Breakers and other tools hang by two hooks from a demolition robot's tool holder. Design the round stub, one on each side, that a hook rests on. Measured outward from the inner face of the holder's side plate, the plate is 12.7 mm thick with a hole of 64.3. The hook, 25.4 wide with a seat of 64.3, begins at 40. A hardened 40 mm pivot pin passes through the middle, and its end washer, 49.5 across, sits just beyond 66. A hook pulls with up to 38 kN. The operator hooks a 200 kg tool on by remote control and may come in several millimetres off centre. Joined to the plate for good; 300 a year.

One turned piece can hold the pin, carry the hook and steer it. I turn it from heavy S355 tube, 66 long, weld its 64 mm end into the plate, and then bore it in line with its fellow on the other side, since welding pulls the pair out of true.

Outside the plate stands a collar of 84. Its outer 7 mm taper down to 64, so a hook that comes in askew slides outward on the cone to its place. The cone ends at 39.5, which leaves the hook 0.5 of side play.

The seat beyond is 26.5 long for a hook of 25.4, and bears 38 kN / (64 x 25.4) = 23 MPa. Where the stub enters the plate it is 64 across again, and the pull bends it there with 38 kN x 40 mm, or 70 MPa.

The model, in FreeCAD:

```python
"""Trunnion."""

import FreeCAD as App
import Part
from FreeCAD import Vector

T13 = 12.7
PIN_D = 40
BOSS_D = 64
BUSH_FLANGE = 2.5
ARM_HALF = 65  # outside of arms 1 and 3
FORK_IN = ARM_HALF + BUSH_FLANGE + 0.5  # inside of arm 2, the rockers and the tool holder
HOOK_IN = 108
COLLAR_D, COLLAR_LEAD, GUIDE_PLAY = 84, 7, 0.5  # cones on the trunnions and ramps on the holder lead the adapter to the middle
PINS = {"Tool pin": 134}


def turned(profile):
    """A round piece about z, from its half section (radius, z)."""
    points = [Vector(x, 0, z) for x, z in profile]
    section = Part.Face(Part.makePolygon(points + points[:1]))
    return section.revolve(Vector(0, 0, 0), Vector(0, 0, 1), 360)


length, r, bore, collar, face = PINS["Tool pin"] - FORK_IN, BOSS_D / 2, PIN_D / 2, COLLAR_D / 2, HOOK_IN - GUIDE_PLAY - FORK_IN
outside = [(r - 0.8, 0), (r, 0.8), (r, T13), (collar, T13), (collar, face - COLLAR_LEAD), (r, face), (r, length - 0.8), (r - 0.8, length)]

result = turned([(bore + 1, 0), *outside, (bore + 1, length), (bore, length - 1), (bore, 1)])
Part.show(result)
```
